An enclosure's body is a channel of 1.5 mm steel, 150 mm wide and 105 high, open at both ends. This piece closes an end and gives the lid something to screw down to.

Measured from the enclosure's middle, the channel stops at 178.5 mm. The lid's two M5 screws at each end stand at 191 mm, 50 mm either side of the centre line. The lid rides 3.5 mm above the channel's rim on a foam gasket that is 5 mm thick when free. The hatch opening above ends at 204 mm.

Mortar and hose water reach the outside, so the seal must not depend on how hard someone turns a screw. Two per enclosure makes 600 a year.

One bent sheet can be both wall and flange. I use the channel's own 1.5 mm DC01, laser-cut and bent once, so that the two weld evenly.

Except at its two top corners, the upright covers the whole open end, 150 mm wide, from 178.5 to 180 mm. At the top it turns outward, level with the channel's rim at 105, and runs to 201 mm. That gives the gasket a flat land and leaves 3 mm to the hatch's edge.

Left open, the two top corners would leak. The bend's outside radius is 3 mm, so beside each end of the channel's rim it leaves a notch 3 mm wide and 3 mm deep that leads into the box, and foam pressed by only 1.5 mm does not fill it. So I have both notches filled with weld when the end is welded in, and dressed flush with the rim at 105 before painting. That makes four spots to dress per enclosure, and the foam then lies on an unbroken land.

Turned outward, the flange puts the screws outside the wall, so a leaking screw hole does not lead into the box. Two 7.1 mm holes at 191 mm take clinched M5 standoffs. These stand 3.5 mm above the flange and stop the lid there, which presses the foam from 5 to 3.5 mm however hard the screws are turned.

CAD program (CadQuery, mm):

```python
"""Box end."""

import cadquery as cq

SIDES = (-1, 1)
STANDOFF_D = {3: 4.2, 5: 7.1, 6: 8.7}
THIN_T = 1.5
BOX_X0 = 400
BOX_X1 = 550
BOX_HALF = 180
BOX_H = 105
BOX_LIP = 20
BOX_X = (BOX_X0 + BOX_X1) / 2
LID_SCREWS = [(BOX_X + a * 50, s * (BOX_HALF + 11)) for s in SIDES for a in (-1, 1)]

BOX_L, LID_HALF = BOX_X1 - BOX_X0, BOX_HALF + BOX_LIP + 1

# Weld fills the notch between bend and channel at both top corners, dressed flush with the rim
end = (
    cq.Workplane("YZ")
    .moveTo(BOX_HALF, 0)
    .lineTo(BOX_HALF, BOX_H - 2 * THIN_T)
    .tangentArcPoint((THIN_T, THIN_T))
    .lineTo(LID_HALF, BOX_H - THIN_T)
    .lineTo(LID_HALF, BOX_H)
    .lineTo(BOX_HALF + THIN_T, BOX_H)
    .tangentArcPoint((-2 * THIN_T, -2 * THIN_T))
    .lineTo(BOX_HALF - THIN_T, 0)
    .close()
    .extrude(BOX_L / 2, both=True)
    .copyWorkplane(cq.Workplane("XY", origin=(0, 0, BOX_H)))
    .pushPoints([(x - BOX_X, y) for x, y in LID_SCREWS if y > 0])
    .hole(STANDOFF_D[5])
)

result = end
```
